Design the arm that carries a front castor of a warehouse robot and passes part of its load back to the drive wheel's arm. It pivots on a 25 mm journal in two ball bearings, 25 x 52 x 15 mm. From that pivot, the castor's plate lies with its underside 23 mm up and has four M8 threads, 55 and 86 mm ahead, 12 mm either side of the mid-plane. A link pushes up on a 12 mm shoulder screw with an M10 thread, 244 mm behind and 61 mm above; the link swings 12.5 to 22.5 mm inboard of the mid-plane. The drive wheel's arm fills the space from 152 mm behind the pivot, up to 38 mm high, and the wheel's face is 25.5 mm outboard. The castor, 170 mm ahead, can see 1.9 kN. Left and right together, 400 a year.

The castor's 1.9 kN at 170 mm puts 1.3 kN on the link at 244 mm. The tail must also climb over the other arm, so a straight bar is out. I mill a cranked arm from 45 mm plate of 6061, in three set-ups with the bearing seats bored.

The tail is 26 mm high, with its underside 48 mm above the pivot, 10 mm over the neighbour at rest. Both faces of the tail are cut back by 10 mm. The inboard cut gives the link its room; the outboard one makes the piece the same from either face, so it serves left and right. That leaves 25 mm of thickness, tapped M10 right through.

The weakest place is the knee, about 101 mm from the link: 134 N m on a slanting section of about 25 x 24.3 mm gives 55 MPa, well within 6061-T6. The nose is 46 mm high, with four 9 mm holes for the castor plate's screws.

CAD program (CadQuery, mm):

```python
"""Lever. Drawn about its pivot, x ahead and y up, with one face on z = 0 and the mid-plane at z = 22.5. Its tail reaches over the axle, and is thinned on both faces so that it serves both sides."""

import cadquery as cq

CASTER_H = 103
WHEEL_D = 160
AXLE_Z = WHEEL_D / 2
ROCKER_T = 45
PIVOT_X = 190
NOSE_L = 98
NOSE_HALF = CASTER_H - AXLE_Z
ARM_END = 43
ARM_SCREWS = [(x, z) for x in (NOSE_L - 12, ARM_END + 12) for z in (-12, 12)]  # from the pivot, and from the middle of the thickness
LINK_X = -54
LINK_L = 61
TAIL_H = 26
PIN_L = 10
PIN_THREAD = 10
REDUCER_HALF = 38
WHEEL_BEARING = (25, 52, 15)
PIVOT_BEARING = (25, 52, 15)
SEAT_PRESS = 0.02
CLEAR = {3: 3.4, 4: 4.5, 5: 5.5, 6: 6.6, 8: 9, 10: 11}


def outline(*corners):
    """A closed outline through (u, v, radius), with each corner rounded."""
    points = [(u, v) for u, v, _ in corners]
    sketch = cq.Sketch().polygon(points + points[:1])
    for u, v, radius in corners:
        sketch = sketch.reset().vertices(cq.selectors.NearestToPointSelector((u, v, 0))).fillet(radius)
    return sketch.reset()


def window(u0, u1, v0, v1, radius):
    return outline((u0, v0, radius), (u1, v0, radius), (u1, v1, radius), (u0, v1, radius))


NOSE = [(NOSE_L, NOSE_HALF, 3), (ARM_END - 6, NOSE_HALF, 12), (10, REDUCER_HALF, 30)]  # upper edge, from the tip to the pivot
PIVOT_SEAT = PIVOT_BEARING[1] - SEAT_PRESS
AXLE_WAY = WHEEL_BEARING[1] - 6
TAIL_PIN, TAIL_FROM, TAIL_RISE, TAIL_KNEE, TAIL_HEEL = (LINK_X - PIVOT_X, LINK_L), -38, -75, -150, -32  # the knee clears the end of the drive wheel's arm


def pivot_and_nose(body):
    """Seats of two 6205 bearings at the pivot, N7, and the holes for the castor's plate ahead of it."""
    for z in (0, ROCKER_T - PIVOT_BEARING[2]):
        body = body.cut(cq.Workplane("XY", origin=(0, 0, z)).circle(PIVOT_SEAT / 2).extrude(PIVOT_BEARING[2]))
    body = body.cut(cq.Workplane("XY").circle(AXLE_WAY / 2).extrude(ROCKER_T))
    screws = (
        cq.Workplane("XZ", origin=(0, NOSE_HALF, ROCKER_T / 2))
        .pushPoints(ARM_SCREWS)
        .circle(CLEAR[8] / 2)
        .extrude(2 * NOSE_HALF)
    )
    return body.cut(screws)


def is_seat_mouth(e):
    return round(2 * e.radius()) == PIVOT_BEARING[1] and round(e.Center().z) in (0, ROCKER_T)


def lever_outline():
    tip, top, under = TAIL_PIN[0] - TAIL_H / 2, LINK_L + TAIL_H / 2, LINK_L - TAIL_H / 2
    tail = [(TAIL_RISE, REDUCER_HALF, 40), (TAIL_KNEE, top, 40), (tip, top, 12), (tip, under, 12), (TAIL_KNEE, under, 20), (TAIL_HEEL, -REDUCER_HALF, 30)]
    return outline(*NOSE, *tail, *[(x, -y, r) for x, y, r in reversed(NOSE)])


def tail_relief():
    return window(TAIL_PIN[0] - 26, TAIL_FROM, -REDUCER_HALF - 4, LINK_L + 23, 11)


lever = cq.Workplane("XY").placeSketch(lever_outline()).extrude(ROCKER_T)
for z in (0, ROCKER_T - PIN_L):
    lever = lever.cut(cq.Workplane("XY", origin=(0, 0, z)).placeSketch(tail_relief()).extrude(PIN_L))
lever = lever.cut(cq.Workplane("XY").center(*TAIL_PIN).circle(PIN_THREAD / 2).extrude(ROCKER_T))
lever = pivot_and_nose(lever)
lever = lever.edges("%CIRCLE").filter(is_seat_mouth).chamfer(0.5)

result = lever
```
